A rotary table is turned through this wheel, one tooth per crank turn, 5° each.
- Worm: steel, nitrided and polished, one start, right-hand, module 1, 20° pressure angle, 18 mm pitch and 20 mm tip diameter. Its axis crosses 45 mm from the wheel's, 6 mm behind the table's hub face. It runs in an eccentric sleeve, which sets how deep it meshes.
- Table: a ground seat of 35.04 mm, 12 mm long, ends at that hub face, which is 62 mm across and has three M5 threads on a 48 mm circle.
- Room: the wheel enters through a 78 mm bore; a wall stands 14.7 mm behind the hub face.
- Torque 13 Nm, either way, slow, oiled.
- The table's angle may err by 2 minutes of arc in all.
- The hobbing machine has no radial feed; a five-axis mill is available.
- Yearly number: 2,000.

One tooth per 5° makes 72 teeth, 72 mm on the pitch circle. Aluminium bronze runs well against a hard steel worm. At 13 Nm the teeth carry 361 N, about 120 MPa in bending if one tooth takes it all.

The 35 mm bore is 0.04 mm tight on its seat. Any play would show as angle: 0.015 mm off centre is 86 seconds at the pitch circle. Three counterbored M5 screws carry the torque, with their heads sunk in the 12 mm hub.

The tooth gaps are 0.1 mm wider than the worm's thread, which is 9.5 minutes of lost motion at the pitch circle. Setting the worm 0.1 mm deeper with its sleeve takes up 0.07 mm of that. The rest, up to 0.027 mm or 2.6 minutes, stays out of the angle if each setting is approached from the same side and the table is then clamped. While the table turns under the cutter it cannot be clamped, and a torque that changes sides shows the rest, which misses the 2 minutes. Such cuts must be cranked one way only, against the cutter's push, which keeps the same flanks together.

The blank is turned with a throat that follows the worm, then hobbed with thick teeth. A hob without radial feed leaves straight flanks, so the five-axis mill hollows them to the worm and they touch along a line. The root stays straight. The rim is only 7 mm wide, which limits that slow cut, and the 62 mm hub lies inside the 69.5 mm root circle, clear of the cutters.

CAD program (build123d, mm):

```python
"""Worm wheel: z = 0 is the back face, with the counterbores; z = 12 lies against the table's hub face."""

from math import atan2, degrees, hypot, pi, radians, tan
from build123d import *

GAP = 0.2  # by which the solid that cuts a tooth gap is wider than the rim
SPINDLE_D = 35
MODULE, WHEEL_TEETH, WORM_PITCH_D, PRESSURE_ANGLE, BACKLASH = 1, 72, 18, 20, 0.1
WHEEL_D = 75
WHEEL_W = 12
WHEEL_RIM_W = 7
WHEEL_CIRCLE = 48
LEAD = pi * MODULE
WORM_DROP = (MODULE * WHEEL_TEETH + WORM_PITCH_D) / 2
HUB_D = 62
CAP = {3: (5.5, 2.5, 3.4, 6), 4: (7, 3, 4.5, 8), 5: (8.5, 4, 5.5, 9.5), 6: (10, 5, 6.6, 11), 8: (13, 6, 9, 15)}
WHEEL_CBORE = 5.5
FLIP = Rot(180, 0, 0)


def section(*corners):
    """The half section of a turned piece, from corners (diameter, z) or (diameter, z, chamfer)."""
    with BuildSketch(Plane.XZ) as sketch:
        Polygon(*[(d / 2, z) for d, z, *_ in corners], align=None)
        for d, z, size in [corner for corner in corners if len(corner) == 3]:
            chamfer(sketch.vertices().sort_by_distance((d / 2, z, 0))[0], size)
    return sketch.sketch


def wheel_blank():
    """The worm wheel as turned, with its throat."""
    back, front = (WHEEL_W - WHEEL_RIM_W) / 2, (WHEEL_W + WHEEL_RIM_W) / 2
    with BuildPart() as wheel:
        revolve(section((SPINDLE_D, 0, 1), (HUB_D, 0), (HUB_D, back), (WHEEL_D, back), (WHEEL_D, front), (HUB_D, front), (HUB_D, WHEEL_W), (SPINDLE_D, WHEEL_W, 1)), Axis.Z)
        with Locations((0, 0, WHEEL_W / 2)):
            Torus(WORM_DROP, WORM_PITCH_D / 2 - MODULE, mode=Mode.SUBTRACT)
    return wheel.part


def wheel_gap(z):
    """The gap that the worm generates in the wheel at z from its middle: there the worm's section is a rack that rolls on the pitch circle."""
    slope, pitch, worm = tan(radians(PRESSURE_ANGLE)), MODULE * WHEEL_TEETH / 2, WORM_PITCH_D / 2
    root, flanks = worm + 1.25 * MODULE, []
    for side in (1, -1):
        points = []
        for x, touching in ((root, 0), (root, 1), (root / 2 + worm / 2 - MODULE, 1), (worm - 2 * MODULE, 1)):
            r = hypot(x, z)
            y = side * (LEAD / 4 + BACKLASH / 2 - (r - worm) * slope) + LEAD * atan2(z, x) / (2 * pi)
            contact = touching * (x - worm) / (side * slope * x / r + LEAD * z / (2 * pi * r**2))
            points.append(Vector(WORM_DROP - x, contact, z).rotate(Axis.Z, degrees((y - contact) / pitch)))
        flanks.append(points)
    edges = [edge for points in flanks for edge in (Edge.make_line(*points[:2]), Edge.make_three_point_arc(*points[1:]))]
    return Wire(edges + [Edge.make_line(flanks[0][end], flanks[1][end]) for end in (0, -1)])


gap = Solid.make_loft([wheel_gap((WHEEL_RIM_W + GAP) * n / 4) for n in range(-2, 3)])
with BuildPart() as wheel:
    add(wheel_blank())
    with Locations((0, 0, WHEEL_W / 2)), PolarLocations(0, WHEEL_TEETH, 180 / WHEEL_TEETH):
        add(gap, mode=Mode.SUBTRACT)
    with Locations(FLIP), PolarLocations(WHEEL_CIRCLE / 2, 3):
        CounterBoreHole(CAP[5][2] / 2, CAP[5][3] / 2, WHEEL_CBORE)

result = wheel.part
```
